Please design the top plate of a small tracked robot chassis. Users fix their boards and battery to it, up to 5 kg, and need a flat area of at least 110 mm across by 75 mm along.

Measure from the plate's centre, x forward and y sideways. It lies on four flat tabs of the side frames. Each takes an M3 screw from above, at x ±42.5 and y ±65, with the nut underneath. The tabs reach in from the sides to y ±59.4. The frames' inner faces are at y ±70, and moving tracks start at y ±75.5, so stay inside those.

Two motors sit below at the rear. Their leads, a bundle of up to 10 mm, come up on the centreline at x -34. Use is dry and indoors. We need 3,000 a year.

The plate spans 130 mm between its screw rows and carries 50 N. In 1.9 mm aluminium 5052-H32, a load in the middle gives 50 × 130 / 4 = 1,625 N mm. The weakest section runs through the lead holes, with 70 mm of metal left and a modulus of 42 mm³, so the stress is 39 MPa. Counted as a beam it sags about 0.7 mm.

It is flat, so it is only laser cut and then tumbled to take off the burrs. A blanking die isn't worth making for 3,000.

The outline is 95 by 140 mm: flush with the frames' inner faces, and 5.5 mm clear of each track. The front edge has a notch 64 mm wide and 8 mm deep, which leaves 87 mm of length there. The screw holes are 3.4 mm. The leads pass a 12 mm hole, with a 2.5 mm hole 10 mm ahead of it and another 10 mm behind.

CAD program (CadQuery, mm):

```python
"""Deck."""

import cadquery as cq

SHEET = 1.9
DECK_L = 95
DECK_W = 140
DECK_CORNER = 1.5
NOTCH_W, NOTCH_DEEP, NOTCH_R = 64, 8, 5
LEAD_HOLE_X, LEAD_HOLE_D = -34, 12
SMALL_HOLE_PITCH, SMALL_HOLE_D = 20, 2.5
DECK_SCREW_X, DECK_SCREW_Y = 42.5, 65
M3_CLEAR = 3.4

notch = (
    cq.Workplane("XY")
    .center(DECK_L / 2, 0)
    .rect(2 * NOTCH_DEEP, NOTCH_W)
    .extrude(SHEET)
    .edges("|Z")
    .fillet(NOTCH_R)
)

deck = (
    cq.Workplane("XY")
    .rect(DECK_L, DECK_W)
    .extrude(SHEET)
    .cut(notch)
    .edges("|Z and (<X or >X)")
    .fillet(DECK_CORNER)
)

result = (
    deck.faces(">Z")
    .workplane(origin=(0, 0, 0))
    .pushPoints([(LEAD_HOLE_X, 0)])
    .hole(LEAD_HOLE_D)
    .faces(">Z")
    .workplane(origin=(0, 0, 0))
    .pushPoints([(LEAD_HOLE_X + side * SMALL_HOLE_PITCH / 2, 0) for side in (-1, 1)])
    .hole(SMALL_HOLE_D)
    .faces(">Z")
    .workplane(origin=(0, 0, 0))
    .rarray(2 * DECK_SCREW_X, 2 * DECK_SCREW_Y, 2, 2)
    .hole(M3_CLEAR)
)
```
